Each track unit of a toy crawler runs on pairs of small plastic wheels, and every pair shares one axle. A car has 20 of them, so the yearly need is 2,000,000.

Measure from the middle of the track. The frame between the wheels has a hole from −3.8 to +3.8 mm, 2.25 mm across at its mouths and 2.17 mm in the middle; the axle turns in it. The wheels' hubs reach from 4 to 11.6 mm on each side and have 1.95 mm bores, to be pressed on. The rims stand out to 13.5 mm, and nothing may project beyond them.

One wheel goes on first. The axle is then pushed through it and the frame, and the second wheel is pressed on the far end. On a sharp stone one pair may carry the whole car, 7 N, centred 8.75 mm out on each wheel. Expect grit and damp.

Two million a year of a plain headed pin is work for a cold header: wire in, one blow for the head, hardly any waste. The steel is C10C, zinc plated against damp.

The shank is 2 mm, which gives 0.05 mm of press in the wheels and at least 0.17 mm of running play in the frame. It is 23.2 mm long, from the outer end of one hub to that of the other.

The head, 3.6 mm across and 1 mm high, seats on the first hub and shows when the pin is fully home. It ends 12.6 mm from the middle, inside the rim. The other end tapers over 0.4 mm to find the frame and the second wheel.

The frame's hole is narrowest in the middle, so the pin bears there. With 3.5 N on each wheel, 8.75 mm out, it sees 31 N mm, or 39 MPa, which is little for this steel. The fits, not strength, set its diameter.

CAD program (OpenSCAD, mm):

```openscad
// Wheel pin.

$fn = 96;

WHEEL_IN = 4;
WHEEL_HUB = 7.6;
PIN_D = 2;
PIN_HEAD_D = 3.6;
PIN_HEAD = 1;
PIN_L = 2 * (WHEEL_IN + WHEEL_HUB);

// From the point at z = 0 to the head's top, as (r, z).
function headed_pin(d, length, head_d, head) = [
    [0, 0],
    [d / 2 - 0.2, 0],
    [d / 2, 0.4],
    [d / 2, length],
    [head_d / 2, length],
    [head_d / 2, length + head - 0.4],
    [head_d / 2 - 0.5, length + head],
    [0, length + head]
];

module wheel_pin() {
    rotate_extrude()
        polygon(headed_pin(PIN_D, PIN_L, PIN_HEAD_D, PIN_HEAD));
}

wheel_pin();
```
